- Crosses the open front of a compressor's electrical box, between the door below and a fixed control fascia above, and ties the box's side walls together.
- Datum: the cabinet's front left corner on the floor; x right, y back, z up.
- Left wall: its front flange ends at x 25, with its face at y 22. Right wall: inner face at x 476.5.
- Door: its foam seal presses on y 22, from z 751.5 to 759.5.
- Fascia: its lower rim meets y 22 from z 761 up.
- Control wires: a loom up to 16 mm thick crosses the box behind this part, from x 390 to 70, and has to be held every 80 mm.
- Load: the seal's pressure and the loom's weight; the walls must keep their distance while the box is handled.
- Clean, filtered air. Yearly need: 1,500.

Seal, fascia and loom meet on one line across the box, and one angle serves all three. It is laser cut from 1.5 mm DC01, bent once and coated with the box.

- **Front leg:** 25 mm high, z 748 to 773, with its face at y 22. The bend's outer radius ends at z 751, so the seal from 751.5 up lies on flat metal. The fascia's rim finds its stop on the same leg.
- **Shelf:** it reaches back to y 52. This makes the angle stiff against the door's push, and the loom lies on it.
- **Tie slots:** five of 7 × 2.5 mm, 80 mm apart at y 36. A cable tie goes through the slot and round the shelf's back edge. The 15 mm of shelf between them is about as wide as the thickest bundle, and no separate clips are needed.
- **Length:** 451.5 mm fills the space from the left flange to the right wall, so both ends can be welded and hold the walls apart.

CAD program (OpenSCAD, mm):

```openscad
// Box transom.

$fn = 96;

SHEET = 1.5;
FLANGE = 25;
BOX_FRONT = 22;
BOX_RIGHT = 478;
TRANSOM_Z = [748, 773];
TRANSOM_BACK = 52;
// the control loom lies in the transom
TRANSOM_TIES = [70 : 80 : 390];
TIE_SLOT = [7, 2.5];
TIE_SLOT_Y = 36;
TIE_SLOT_R = 1;

eps = 0.01;

low = TRANSOM_Z[0];
high = TRANSOM_Z[1];

function arc(centre, r, start, end, steps = $fn / 4) =
    [for (i = [0 : steps])
        let (a = start + (end - start) * i / steps)
        centre + r * [cos(a), sin(a)]];

// The section of the folded sheet in y, z: the bend has an inside radius of t.
module fold_section(t = SHEET) {
    bend = [BOX_FRONT + 2 * t, low + 2 * t];
    polygon(concat(
        [[BOX_FRONT, high]],
        arc(bend, 2 * t, 180, 270),
        [[TRANSOM_BACK, low], [TRANSOM_BACK, low + t]],
        arc(bend, t, 270, 180),
        [[BOX_FRONT + t, high]]
    ));
}

module window(size, r) {
    offset(r = r)
        square([size[0] - 2 * r, size[1] - 2 * r], center = true);
}

module transom() {
    difference() {
        translate([FLANGE, 0, 0])
            rotate([90, 0, 90])
                linear_extrude(height = BOX_RIGHT - SHEET - FLANGE)
                    fold_section();

        for (x = TRANSOM_TIES)
            translate([x, TIE_SLOT_Y, low - eps])
                linear_extrude(height = SHEET + 2 * eps)
                    window(TIE_SLOT, TIE_SLOT_R);
    }
}

transom();
```
